A plate gripper is raised and lowered by a rack of module 1 with 20 degree teeth, 10 mm wide. Design the pinion that drives it. The motor's shaft is 8 mm across and 22 mm long, with a flat 0.5 mm deep. Its axis lies 10 mm from the rack's pitch line, and the rack's middle is 10 mm from the motor's face. The rack needs 70 N in steady work and 180 N at peak, in both directions, for thousands of strokes a week in a clean, dry machine. The pinion must come off for service without a press. 300 a year.

Ten millimetres from axis to pitch line at module 1 fixes 20 teeth. The torque is 180·0.010 = 1.8 N m at peak. With 8 mm of face width the tooth root sees about 180/(8·1·0.32) = 70 MPa, which C45 steel carries with plenty in hand.

The blank is turned and reamed to 8 mm, then hobbed. A hub 16 mm across and 8 mm long stands on one side; it is smaller than the 17.5 mm root circle, so the hob runs out freely. An M4 set screw in the hub bears on the shaft's flat, and the pinion slides off when that is loosened. The screw goes in with medium thread lock, since a load that reverses can work a dry one loose; a hand key still frees it.

Fitted hub outward, the teeth run from 6 to 14 mm off the motor's face, centred on the rack, and the hub ends with the shaft.

The model, in CadQuery:

```python
"""Lift pinion. z = 0 is the face where the teeth meet the hub, 14 mm off the motor's face; +z points to the motor."""

import math
import cadquery as cq

LIFT_MODULE = 1
LIFT_TEETH = 20


def gear(module, teeth, z0, z1):
    """Involute spur teeth of 20 degrees, the first on +x, with a backlash of a tenth of the module."""
    r, angle = module * teeth / 2, math.radians(20)
    base, tip, root = r * math.cos(angle), r + module, r - 1.25 * module
    involute = lambda a: math.tan(a) - a
    half = lambda q: (math.pi / 2 - 0.1) / teeth + involute(angle) - involute(math.acos(min(base / q, 1)))
    foot = max(base, root)
    middle = (foot + tip) / 2
    flare = half(foot) + 0.1 * module / root * (foot > root)
    profile = cq.Workplane("XY", origin=(0, 0, z0)).moveTo(root * math.cos(flare), -root * math.sin(flare))
    for k in range(teeth):
        at = lambda q, a: (q * math.cos(2 * math.pi * k / teeth + a), q * math.sin(2 * math.pi * k / teeth + a))
        if foot > root:
            profile = profile.lineTo(*at(foot, -half(foot)))
        profile = (
            profile.threePointArc(at(middle, -half(middle)), at(tip, -half(tip)))
            .threePointArc(at(tip, 0), at(tip, half(tip)))
            .threePointArc(at(middle, half(middle)), at(foot, half(foot)))
        )
        if foot > root:
            profile = profile.lineTo(*at(root, flare))
        profile = profile.threePointArc(at(root, math.pi / teeth), at(root, 2 * math.pi / teeth - flare))
    return profile.close().extrude(z1 - z0)


module = LIFT_MODULE
teeth = LIFT_TEETH
width = 8
bore = 8
hub = 16
hub_length = 8
m = 4

wheel = gear(module, teeth, 0, width)
wheel = wheel.union(cq.Workplane("XY").circle(hub / 2).extrude(-hub_length))
wheel = wheel.cut(cq.Workplane("YZ", origin=(0, 0, -hub_length / 2)).circle(m / 2).extrude(hub))
wheel = wheel.cut(cq.Workplane("XY", origin=(0, 0, -hub_length)).circle(bore / 2).extrude(width + hub_length))

result = wheel
```
